In a crawler's side drive, this gear takes the torque of a bevel wheel and passes it to a spur gear on either side.
- Datum: the inner face of its teeth, z 0; outward is positive.
- It meshes with two gears of module 1.5, 36 teeth, 10 mm wide, at 54 mm centres, in line with its own teeth.
- It turns on a fixed 12 mm shaft, on two bushes 16 mm outside and 10 mm long. They stand 0.8 mm out of the gear at either end, and take its end thrust with 0.2 mm of play on each side.
- The bevel wheel has a 26 mm bore. Its back lies on z 0, with four M4 threads on a 36 mm circle; the pitch line of its teeth runs from z -14 to -9.5.
- A wall stands at z 11 and a bearing bridge at z -15.
- Torque is 20 N m, with peaks of 30, and may all go to one side.
- It runs in grease. 120 a year are needed.

Both neighbours have 36 teeth at 54 mm, so this gear has 36 teeth of module 1.5 too, 10 mm wide. At 30 N m one mesh carries 30 / 0.027 = 1,110 N. That bends a tooth with about 195 MPa, which 42CrMo4 takes without case hardening. It is turned from bar and hobbed.

A hub of 25.97 mm runs inward for 14 mm and centres the bevel wheel. It also makes room for the second bush: one bush then lies under the spur teeth and one under the bevel teeth, so neither load tips the gear on its shaft. The 16 mm bore goes straight through, with a chamfer at both ends to start the bushes.

Four M4 screws go in from the outer face. Their heads sit in 5 mm deep counterbores, 1 mm below the face and clear of the wall. 3.3 mm of metal stay between counterbore and tooth root. The torque crosses from the bevel wheel by friction alone: 30 / 0.018 = 1,670 N, which at a coefficient of 0.12 asks for 13.9 kN of clamping, or 3.5 kN a screw. Stainless M4 screws give only about 2.8 kN and would let the wheel slip at the peaks. So these are steel of class 12.9: tightened to 4.5 N m, they give about 6.4 kN each, 1.8 times the need. They aren't stainless, but the grease keeps them from rust.

The part in CadQuery (millimetres):

```python
"""Centre gear."""

import math
import cadquery as cq

# z points outward along the shaft
TRAIN_MODULE, TRAIN_TEETH, TRAIN_X, TRAIN_FACE = 1.5, 36, 27, 10
CENTRE_HUB_X = 13
CENTRE_D = 12
CLEARANCE = 4.5
COUNTERBORE = 7.6


def backlash(module):
    return 0.08 * module


def flank(module, teeth, thin):
    """Radii and half angles of an involute tooth of 20 degrees, from root to tip."""
    pitch, pressure = module * teeth / 2, math.radians(20)
    base, root, tip = pitch * math.cos(pressure), pitch - 1.25 * module, pitch + module

    def half(r):
        lean = math.acos(min(base / r, 1))
        return (math.pi / 2 * module - thin) / (2 * pitch) + math.tan(pressure) - pressure - math.tan(lean) + lean

    return [(r, half(r)) for r in (root, base, base + 0.45 * (tip - base), tip)]


def gear_outline(module, teeth):
    """A spur gear's outline, with a tooth on +x."""
    side, step = flank(module, teeth, backlash(module)), math.tau / teeth

    def polar(r, angle):
        return (r * math.cos(angle), r * math.sin(angle))

    outline = cq.Workplane("XY")
    for k in range(teeth):
        up, down = ([polar(r, k * step + s * half) for r, half in side] for s in (-1, 1))
        outline = outline.lineTo(*up[0]) if k else outline.moveTo(*up[0])
        outline = (
            outline.lineTo(*up[1])
            .threePointArc(up[2], up[3])
            .threePointArc(polar(side[-1][0], k * step), down[3])
            .threePointArc(down[2], down[1])
            .lineTo(*down[0])
        )
    return outline.close()


# the hub centres the bevel wheel, over the inner bush
hub = cq.Workplane("XY").circle(25.97 / 2).extrude(CENTRE_HUB_X - TRAIN_X)

gear = (
    gear_outline(TRAIN_MODULE, TRAIN_TEETH)
    .extrude(TRAIN_FACE)
    .union(hub)
    .faces(">Z")
    .workplane(origin=(0, 0, 0))
    .hole(CENTRE_D + 4)
)
gear = gear.faces("<Z").edges().chamfer(0.4)
gear = gear.faces(">Z").edges(cq.selectors.NearestToPointSelector((0, 0, TRAIN_FACE))).chamfer(0.4)

# steel of class 12.9, tightened to 4.5 N m: their friction alone carries the torque
gear = (
    gear.faces(">Z")
    .workplane(origin=(0, 0, 0))
    .polarArray(36 / 2, 45, 360, 4)
    .cboreHole(CLEARANCE, COUNTERBORE, 5)
)

result = gear
```
